The case of a 100 Gb/s optical module is a metal tray and a lid, with a seam along each side. Each seam needs a conductive seal against radio noise.

The channel, in mm from the cage mouth (x) and the centre line (y):
- 0.5 deep with the lid closed, 0.65 wide;
- y 7.0 to 7.65 at the front, from x -1.3;
- it steps outward by 0.9 near x 21.8, then runs at y 7.9 to 8.55 to x 44;
- the other seam is its mirror image.

Three M1.6 screws close the lid, so the seal must press lightly. It is laid in by hand before closing. Service is 0 to 70 °C. We use two per module, 100,000 a year.

The lid has few screws, so I choose a thin round bead, which closes more softly than a full rectangular strip. It is conductive silicone, injection-moulded to the shape of the channel so that it lies in place without stretching.

The bead is 0.6 in diameter in a 0.5 channel, a squeeze of 17%. Its section of 0.28 mm² fills about 87% of the 0.325 mm² available, so the rubber has somewhere to go and can't hold the lid open.

It follows the 0.9 step with bends of 0.4 radius and runs from x -0.9 to 43.7, just short of both ends of the channel. Because the section is round, the same piece turned over fits the opposite seam, and one mould serves both.

CAD program (CadQuery, mm):

```python
"""Seam gasket. A bead along one seam; turned over, it fits the other."""

import cadquery as cq

ROOM_R = 0.4
GAP = 0.1
OPTICS_X = -1.2
OPTICS_SIDE = 7.1
BAY_X = 22
BAY_SIDE = 8
REBATE_W = 0.55
REBATE_END = 44
CORD_D, CORD_X, CORD_END = 0.6, OPTICS_X + 0.3, REBATE_END - 0.3


def station(x):
    """The plane at x, sketched in y and z."""
    return cq.Workplane("YZ", origin=(x, 0, 0))


inset = (REBATE_W - GAP) / 2
path = (
    cq.Workplane("XY")
    .moveTo(CORD_X, OPTICS_SIDE + inset)
    .lineTo(BAY_X - inset - ROOM_R, OPTICS_SIDE + inset)
    .tangentArcPoint((ROOM_R, ROOM_R))
    .lineTo(BAY_X - inset, BAY_SIDE + inset - ROOM_R)
    .tangentArcPoint((ROOM_R, ROOM_R))
    .lineTo(CORD_END, BAY_SIDE + inset)
)
gasket = (
    station(CORD_X)
    .center(OPTICS_SIDE + inset, 0)
    .circle(CORD_D / 2)
    .sweep(path)
)

result = gasket
```
